The shaft of a servo motor carries rotor and encoder and drives the machine directly at 3000 rpm, with 18 N m at peak, 600 N across at 32.5 mm ahead of the mounting face and 180 N along. Counting rearward from that face, it offers a 19 h6 end from -55 mm with a 6 x 6 x 40 key 2.5 mm from the tip and an M6 thread, then runs in a 20 mm seal from -3 to 4 mm and in bearings of 20 mm bore (7 to 21 mm, which must hold it both ways) and 17 mm bore (148 to 160 mm), and passes a 16 mm hole from 162 to 168 mm. Between the bearings it takes a pressed-on rotor core of 26 mm bore from 35 to 125 mm, with 6 mm balance rings of 26 mm bore before it and 30 mm bore behind; at 173 mm begins the encoder's 9 mm taper, 1 in 10, in a hub bored 14 mm deep and clamped by an M4 screw.

Diameters rise from both ends to one collar, so core and front ring press on from the front and the rear ring from behind. The collar, 30.03 mm across, stops the core and carries the rear ring. The core's seat is 26.03 mm and knurled, so peak torque needs no key: 18 N m on that seat is only 0.19 MPa.

C45 is enough. The weak place is the circlip groove ahead of the front bearing, 19 mm across, where bending is 600 N x 39.5 mm / 673 mm³ = 35 MPa. The key presses its slot with about 20 MPa. That circlip and the step to 26 mm hold the bearing both ways.

I turn it between chuck and centre, harden the seal's track, and grind the journals to the middle of k5, the output end and the taper. The taper is 13 mm long in a 14 mm hub, so the cones meet before the hub bottoms.

CAD program (build123d, mm):

```python
"""Shaft."""

import math
from build123d import *

BREAK = 0.5  # lead-in chamfers
RING_TIGHT = 0.006  # the middle of k5, on both journals
PITCH = {3: 0.5, 4: 0.7, 5: 0.8, 6: 1}
DRILL_POINT = 140
PILOT_H = 5
SHAFT_D, SHAFT_OUT, SHAFT_TIP_R, SHOULDER_AT = 19, 55, 1, -PILOT_H - 2
END_M, END_THREAD, END_SINK = 6, 22, 7
KEY_W = 6
KEY_L = 40
KEY_FROM_TIP = 2.5
KEYWAY_DEEP = 3.5
KEY_TIGHT = 0.02  # keyway P9
KEY_AT = -SHAFT_OUT + KEY_FROM_TIP + KEY_L / 2
FRONT_BEARING, FRONT_BEARING_AT = (20, 47, 14), 7  # 6204, sealed, clearance C3: bore, outside, width
REAR_BEARING, REAR_BEARING_AT = (17, 40, 12), 148  # 6203, sealed, clearance C3
SHAFT_CLIP = dict(groove=19, slot=1.3, t=1.2, lug=4, band=2.6, hole=2, gap=3.6)  # DIN 471 20
CORE_SEAT_D, CORE_TIGHT, STOP_D, STOP_L, REAR_STEP_D, TAIL_D, TAIL_END = 26, 0.03, 30, 11, 22, 14, 170.5
TAPER_D, TAPER, TAPER_AT, TAPER_L, TAIL_M, TAIL_THREAD = 9, 0.1, 173, 13, 4, 10  # the encoder's 9 mm taper, 1 in 10
CORE_AT, SHEET, SHEETS = 35, 0.5, 180
CORE_L = SHEET * SHEETS
CORE_END = CORE_AT + CORE_L


def tan(degrees):
    return math.tan(math.radians(degrees))


def polygon(*corners):
    """A face through corners (x, y), or (x, y, radius) where the corner is rounded."""
    with BuildSketch() as sketch:
        with BuildLine():
            Polyline(*[corner[:2] for corner in corners], close=True)
        make_face()
        for corner in corners:
            if len(corner) > 2:
                fillet(sketch.vertices().sort_by_distance((*corner[:2], 0))[0], corner[2])
    face = sketch.face()
    return face if face.normal_at().Z > 0 else -face


def half_section(*corners):
    """The half section of a round piece: corners (r, z), or (r, z, radius)."""
    return Plane.XZ * polygon(*corners)


def band(r0, r1, z0, z1):
    return half_section((r0, z0), (r1, z0), (r1, z1), (r0, z1))


def drill_depth(m, thread):
    return thread + 4 * PITCH[m]


def tapped_hole(m, thread):
    """A blind tapped hole from z = 0 down, with its run-out and the drill's point."""
    core, deep = (m - PITCH[m]) / 2, drill_depth(m, thread)
    with BuildPart() as hole:
        revolve(half_section((0, 0), (m / 2, 0), (m / 2, -thread), (core, -thread), (core, -deep), (0, -deep - core / tan(DRILL_POINT / 2))), Axis.Z)
    return hole.part


BORE_CLIP_AT = FRONT_BEARING_AT + FRONT_BEARING[2]
WAVE_AT = REAR_BEARING_AT + REAR_BEARING[2]
STOP_AT, STOP_R = CORE_END, (STOP_D + CORE_TIGHT) / 2  # the core seats on this collar, which carries the rear balance ring
SHAFT_END = TAPER_AT + TAPER_L
SHAFT_CLIP_GROOVE = SHAFT_CLIP["groove"] / 2, FRONT_BEARING_AT - SHAFT_CLIP["slot"], FRONT_BEARING_AT


def shaft_front(stock=0.0):
    """The shaft's contour from the tip to the rotor's stop, with stock on the faces that are ground."""
    end, journal, seat = SHAFT_D / 2 + stock, (FRONT_BEARING[0] + RING_TIGHT) / 2 + stock, (CORE_SEAT_D + CORE_TIGHT) / 2
    return [
        (end - SHAFT_TIP_R - 1, -SHAFT_OUT), (end, -SHAFT_OUT, SHAFT_TIP_R), (end, SHOULDER_AT - 0.8), (journal, SHOULDER_AT), (journal, BORE_CLIP_AT),
        (seat - BREAK, BORE_CLIP_AT), (seat, BORE_CLIP_AT + 3 * BREAK), (seat, STOP_AT), (STOP_R, STOP_AT),
    ]


def shaft_rear(stock=0.0):
    """The same from the encoder's taper."""
    taper, journal, step = TAPER_D / 2 + stock, (REAR_BEARING[0] + RING_TIGHT) / 2 + stock, REAR_STEP_D / 2
    tip = taper - TAPER * TAPER_L / 2
    return [
        (tip - 0.3, SHAFT_END), (tip + 0.3 * TAPER / 2, SHAFT_END - 0.3), (taper, TAPER_AT), (taper, TAIL_END), (TAIL_D / 2 - BREAK, TAIL_END), (TAIL_D / 2, TAIL_END - BREAK),
        (TAIL_D / 2, WAVE_AT + 1), (journal - BREAK, WAVE_AT + 1), (journal, WAVE_AT), (journal, REAR_BEARING_AT), (step - BREAK, REAR_BEARING_AT),
        (step, REAR_BEARING_AT - BREAK), (step, STOP_AT + STOP_L, 1), (STOP_R - BREAK, STOP_AT + STOP_L), (STOP_R, STOP_AT + STOP_L - 3 * BREAK), (STOP_R, STOP_AT),
    ]


with BuildPart() as shaft:
    revolve(half_section((0, -SHAFT_OUT), *shaft_front()[1:-1], *shaft_rear()[::-1], (0, SHAFT_END)), Axis.Z)
    revolve(band(SHAFT_CLIP_GROOVE[0], STOP_D, *SHAFT_CLIP_GROOVE[1:]), Axis.Z, mode=Mode.SUBTRACT)
    with Locations(Pos(0, 0, -SHAFT_OUT) * Rot(180, 0, 0)):
        add(tapped_hole(END_M, END_THREAD), mode=Mode.SUBTRACT)
        CounterSinkHole(1, END_SINK / 2, END_SINK, 60)
    with Locations((0, 0, SHAFT_END)):
        add(tapped_hole(TAIL_M, TAIL_THREAD), mode=Mode.SUBTRACT)
        CounterSinkHole(1, TAIL_M / 2 + BREAK, TAIL_M, 60)
    with BuildSketch(Plane((SHAFT_D / 2 - KEYWAY_DEEP, 0, KEY_AT), x_dir=(0, 0, 1), z_dir=(1, 0, 0))):
        SlotOverall(KEY_L, KEY_W - KEY_TIGHT)
    extrude(amount=KEY_W, mode=Mode.SUBTRACT)

result = shaft.part
```
